We need the lid of a drone's hub. Measure from the centre of its underside, with an arm at 0° and the battery entering at 30°, the nose.

- Six posts hold it at 68.5 mm radius, every 60° from 0°. Each is 7 mm round, ends 1.75 mm above the datum and is tapped M3.
- The hub outline is a 156 mm circle less six scallops of 34 mm radius, centred at 92 mm radius midway between arms.
- A battery up to 30 mm wide slides in 0.9 mm below. A foam pad, 36 x 10 mm along the nose line, sits centrally above it, 1.75 mm up.
- A strap, 10 x 1.2 mm, comes up at the nose and is anchored here; it pulls with about 40 N.
- A GPS patch 18 mm square looks upward at 45 mm radius, -60°, on tape that ends 1.75 mm up.

A 0.4 kg payload is strapped on top, clear of the GPS patch. A knock pushes a post sideways with 195 N. Outdoor use; 20 a year.

Everything on this plate locates from below, so it is printed in PETG with its outer face on the bed and its seats open upward. It is 4 mm thick.

The seats are 1.75 mm deep. At each post the rim takes the side force directly: 195/(7 x 1.75) = 16 MPa, within what PETG bears, so the screw need not carry it in shear. The pad and the GPS patch have seats of the same depth, with 0.3 mm of play a side. The 2.25 mm of plastic left over the patch lets it receive through the plate.

The strap runs inside the thickness, over a bar 1.5 mm thick that reaches from 38 to 57.5 mm radius. Its head catches behind the bar in one of six 18 mm holes. The same holes take the payload's straps. The underside is ramped at the nose corners to lead the battery in.

The model, in CadQuery:

```python
"""Top plate."""

import cadquery as cq

NOSE = 30  # between two arms
M3_CLEAR = 3.4
PUSH_PLAY = 0.15
PLATE_R, PLATE_T = 78, 4
SCALLOP_R, SCALLOP_AT = 34, 92
RING_HOLE_D, RING_HOLE_AT = 18, 28.5
STANDOFF_AT = 68.5
SEAT_H, SEAT_PLAY = 1.75, 0.3  # seats under the top plate
STANDOFF_D = 7
RAMP_L = 8
RAMP_H = 2
RIB_Y = 15.5
RIB_T = 2
PAD_L = 36
PAD_W = 10
STRAP_WAY = 10.4
LID_BAR = (38, 57.5)
BAR_T = 1.5
BAR_SLOT = (1.5, 2.5)
GPS_AT = (0, -45)
PATCH_W = 18
PATCH_CORNER = 1.5


def at_nose(tool):
    """Turn a tool drawn along x to the nose."""
    return tool.rotate((0, 0, 0), (0, 0, 1), NOSE)


mouth = SCALLOP_AT - SCALLOP_R
plate = (
    cq.Workplane("XY")
    .circle(PLATE_R)
    .extrude(PLATE_T)
    .polarArray(SCALLOP_AT, 30, 360, 6)
    .circle(SCALLOP_R)
    .cutBlind(PLATE_T)
    .polarArray(RING_HOLE_AT, 30, 360, 6)
    .circle(RING_HOLE_D / 2)
    .cutBlind(PLATE_T)
    .polarArray(STANDOFF_AT, 0, 360, 6)
    .circle(M3_CLEAR / 2)
    .cutBlind(PLATE_T)
)

# Seats underneath for the standoffs, the battery's pad and the positioning unit
plate = (
    plate.polarArray(STANDOFF_AT, 0, 360, 6)
    .circle(STANDOFF_D / 2 + PUSH_PLAY)
    .cutBlind(SEAT_H)
)
pad_seat = cq.Workplane("XY").box(
    PAD_L + 2 * SEAT_PLAY, PAD_W + 2 * SEAT_PLAY, SEAT_H, centered=(True, True, False)
)
gps_seat = (
    cq.Workplane("XY")
    .box(PATCH_W + 2 * SEAT_PLAY, PATCH_W + 2 * SEAT_PLAY, SEAT_H, centered=(True, True, False))
    .edges("|Z")
    .fillet(PATCH_CORNER)
    .translate((*GPS_AT, 0))
)
plate = plate.cut(at_nose(pad_seat)).cut(at_nose(gps_seat))

# Lead-in for the pack at the nose
ramp = (
    cq.Workplane("XZ")
    .polyline([(mouth, 0), (mouth + RAMP_L, 0), (mouth + RAMP_L, RAMP_H)])
    .close()
    .extrude(RIB_Y + RIB_T, both=True)
)
plate = plate.cut(at_nose(ramp))

# The strap runs inside the plate, over a bar, from the front ring hole to the nose
strap_way = (
    cq.Workplane("XZ")
    .polyline(
        [
            (RING_HOLE_AT, 0),
            (LID_BAR[0], 0),
            (LID_BAR[0], BAR_T),
            (LID_BAR[1], BAR_T),
            (LID_BAR[1], 0),
            (PLATE_R, 0),
            (PLATE_R, BAR_T + BAR_SLOT[0]),
            (RING_HOLE_AT, BAR_T + BAR_SLOT[0]),
        ]
    )
    .close()
    .extrude(STRAP_WAY / 2, both=True)
)
plate = plate.cut(at_nose(strap_way))

result = plate
```
